- Holds a hand-folded arm at each end of its swing by dropping into a seat.
- Datum: the face of the arm's barrel, z = 0, positive toward the seat.
- Guide: a 2.4 mm hole through a lip 1.2 thick, with a 3.0 mm pocket behind it. The plunger is loaded from the pocket's side and must not fall out through the lip.
- Seat: in a facing ABS surface at z 0.1; a cone with sides at 30° to that surface, 3.2 across at the mouth and 0.7 deep. The arm meets its stop 0.5 short of the cone's centre. Between seats the plunger slides on the flat surface.
- Spring: 2.8 outside, 1.8 inside; gives 12 N when its near end is at z -2.8, and 8.6 N more for each mm that it is pressed further back.
- The plunger stands 7 mm from the arm's pivot. The rotor's torque on the arm, up to 5.9 mN m, must not unseat it.
- No lubrication. 400,000 a year.

Between seats the plunger stands 0.4 mm further back, and the spring gives 12 + 0.4 x 8.6 = 15.4 N. Sliding dry on ABS under that force calls for acetal, and a part this small and numerous is moulded.

The tip is a cone at the seat's 30°, with a 0.8 mm flat that skims the surface between seats. It reaches z 0.5, so it sinks 0.4 mm into the seat. The slope turns the spring's force into 12 x 0.58 x 7 = 49 N mm about the pivot before friction, eight times the rotor's torque, yet a hand still overcomes it.

The 2.2 mm shank has 0.2 mm of play in the lip. A 2.8 mm collar keeps the plunger in. When it is seated the collar stays 0.3 mm off the lip, so the cone takes the whole spring force and the arm has no slack.

Behind the collar a tapered pip, 1.2 mm long, centres the spring. I gate the moulding on the pip's end, where the vestige stands free inside the coil.

The model, in CadQuery:

```python
"""Detent plunger. As it stands in its seat; z = 0 on the barrel's face."""

import math
import cadquery as cq

PIVOT_PLAY = 0.1
DETENT_SINK = 0.4
DETENT_SLOPE = 30
PLUNGER_D = 2.2
PLUNGER_TIP_D = 0.8
COLLAR_D = 2.8
LIP_T = 1.2
LIP_GAP = 0.3
POCKET_L = 8.5
PIP_D = 1.6
PIP_H = 1.2
COIL_FITTED = 5.7  # 12 N on the seated plunger: the arm lets go at 0.13 N m


def tan(degrees):
    return math.tan(math.radians(degrees))


COLLAR_TOP, COLLAR_LOW = -LIP_T - LIP_GAP, COIL_FITTED - POCKET_L

r, flat, collar, tip = PLUNGER_D / 2, PLUNGER_TIP_D / 2, COLLAR_D / 2, PIVOT_PLAY + DETENT_SINK
pip = (PIP_D - 0.4) / 2

plunger = (
    cq.Workplane("XZ")
    .polyline([
        (0, tip),
        (flat, tip),
        (r, tip - (r - flat) * tan(DETENT_SLOPE)),
        (r, COLLAR_TOP),
        (collar, COLLAR_TOP),
        (collar, COLLAR_LOW),
        (pip + PIP_H * tan(10), COLLAR_LOW),
        (pip, COLLAR_LOW - PIP_H),
        (0, COLLAR_LOW - PIP_H),
    ])
    .close()
    .revolve(360, (0, 0), (0, 1))
)

result = plunger
```
